A plastic switch handle, moulded at 20,000 a year, needs a stiff insert that takes the hand's force to its spindle. Measured from the turning axis and the hub's inner face, the spindle has an 18 mm collar that ends 3.5 mm out and a 12 mm square beyond it; the plastic hub is 31 mm across and 11.5 mm high, and the arm, at least 20 mm wide and 10.6 mm thick, starts with its middle 5.5 mm out, leans away from the cabinet at 13° from 15 mm radius and ends at 160 mm. At the switch's stops a hand may push with 250 N anywhere along the grip, in the direction of turning.

The push bends the arm edgewise, so a flat strip lying in the plane of turning is stiff where it matters. It is 15 × 4 mm S355, pierced, trimmed and cranked in a progressive die. Bending is worst where the strip leaves its eye, 13 mm from the axis: 250 N × 147 mm / (4 × 15² / 6) = 245 MPa, against a yield of 355 MPa.

Round the 12 mm square hole the strip widens to a 25 mm eye. That leaves 6.5 mm of steel on each side of the hole and 3 mm of plastic beside it in the hub. But the eye's sloping shoulders reach beyond a 25 mm circle, and leave only 1.3 mm of plastic in the corners where the hub meets the arm. Plastic that shrinks onto steel may crack there. Before the die is made, the shoulders must be cut back to that circle, which leaves 2.5 mm or more; the strip then leaves its eye 10 mm from the axis, where the push gives 250 MPa.

One 13° bend at 15 mm radius keeps the strip in the middle of the leaning arm. Its inside radius is 4 mm, one thickness. The 15 mm width leaves about 2.5 mm of plastic or more on each edge, except at two small holes left by the mould's pins.

The core stops at 135 mm. Beyond that a push at the tip gives only 250 × 25 = 6.3 N·m, which the plastic carries alone.

CAD program (build123d, mm):

```python
"""Handle core."""

from math import radians, tan
from build123d import *

STUB = 12
CORE_T, CORE_W, CORE_EYE, CORE_L, CORE_Z, CORE_R = 4, 15, 25, 135, 3.5, 4
HANDLE_R = 160
LEAN = 13
KNEE = 15
ARM_Z = CORE_Z + CORE_T / 2


def about_x(corners):
    return [*corners, *[(x, -y, r) for x, y, r in corners[::-1] if y]]


def outline(corners):
    """The face inside corners (x, y, radius)."""
    with BuildSketch() as face:
        points = [c[:2] for c in corners]
        with BuildLine():
            Polyline(points, close=True)
        make_face()
        for x, y, r in corners:
            if r:
                fillet(face.vertices().sort_by_distance((x, y, 0))[0], r)
    return face.sketch


def strip(points, thickness, radius):
    """The edge view of bent strip, from the corners of its middle line."""
    with BuildSketch() as face:
        with BuildLine():
            middle = FilletPolyline(points, radius=radius + thickness / 2)
        add(Face(middle.wire().offset_2d(thickness / 2, side=Side.LEFT)))
        add(Face(middle.wire().offset_2d(thickness / 2, side=Side.RIGHT)))
    return face.sketch


def arm_z(r):
    return ARM_Z + max(r - KNEE, 0) * tan(radians(LEAN))


def core_outline(end):
    return about_x([(end, CORE_W / 2, 2), (KNEE - 2, CORE_W / 2, 2), (CORE_EYE / 4, CORE_EYE / 2, 5), (-CORE_EYE / 2, CORE_EYE / 2, CORE_EYE / 2 - 0.5)])


def leaning(offset):
    return Plane((KNEE, 0, ARM_Z + offset)).rotated((0, -LEAN, 0))


with BuildPart() as core:
    with BuildSketch(Plane.XZ):
        add(strip([(r, arm_z(r)) for r in (-CORE_EYE, KNEE, CORE_L)], CORE_T, CORE_R))
    extrude(amount=CORE_EYE, both=True)
    extrude(outline(core_outline(HANDLE_R)), HANDLE_R, mode=Mode.INTERSECT)
    fillet(core.edges().filter_by(Axis((0, 0, 0), leaning(0).z_dir)).group_by(Axis.X)[-1], 2)
    Box(STUB, STUB, HANDLE_R, mode=Mode.SUBTRACT)

result = core.part
```
